A standing lift screw is fixed at its foot to a 40 mm slotted aluminium beam. I need the piece between them.

Datum: the beam's top face. A slot 8.2 mm wide runs along it, and an 11 mm hole goes down through the beam on the screw's axis. The screw is 12 mm across and steps down to 10 mm at a shoulder 8 mm above the datum; the thin end passes through the hole and is pulled tight from below. Two lifts climb this one screw, and the thrust of each reaches 2,000 N: 4,000 N together. A chain cover with a 25 mm hole round the screw comes down to 17.5 mm above the beam, and lower when the lower lift squeezes its rubber stops. Humid greenhouse air; ten a year.

Without a seat, the 12 mm shoulder would meet an 11 mm hole in a slotted face and bear on two slivers of aluminium. The seat gives it a full ring, 12 over 10.2 mm. At 4,000 N that is 4,000 / 31.4 = 127 MPa, which steel bears well but is no load to put on the profile's edges. The pull of the nut below comes on top. Tightened to 5 Nm, with thread locker, it adds about 2,500 N: 6,500 / 31.4 = 207 MPa, still under the 240 MPa or so at which 303 stainless yields. The 45 Nm that is common for an M10 nut would crush the ring.

Below, a flange 36 mm across spreads the thrust over both sides of the slot and stays within the beam's width. It is only 3 mm thick. Above it the body narrows to 22 mm, so if the rubber stops squeeze far enough, the cover's 25 mm hole passes over it.

It is turned on both sides from 303 stainless, which machines freely and needs no coating in damp air.

The model, in CadQuery:

```python
"""Spindle seat."""

import cadquery as cq

SPINDLE_SEAT = 8

SPINDLE_SEAT_OUTLINE = [(5.1, 0), (18, 0), (18, 3), (11, 3), (11, SPINDLE_SEAT), (5.1, SPINDLE_SEAT)]

result = (
    cq.Workplane("XZ")
    .polyline(SPINDLE_SEAT_OUTLINE)
    .close()
    .revolve(360, (0, 0, 0), (0, 1, 0))
)
```
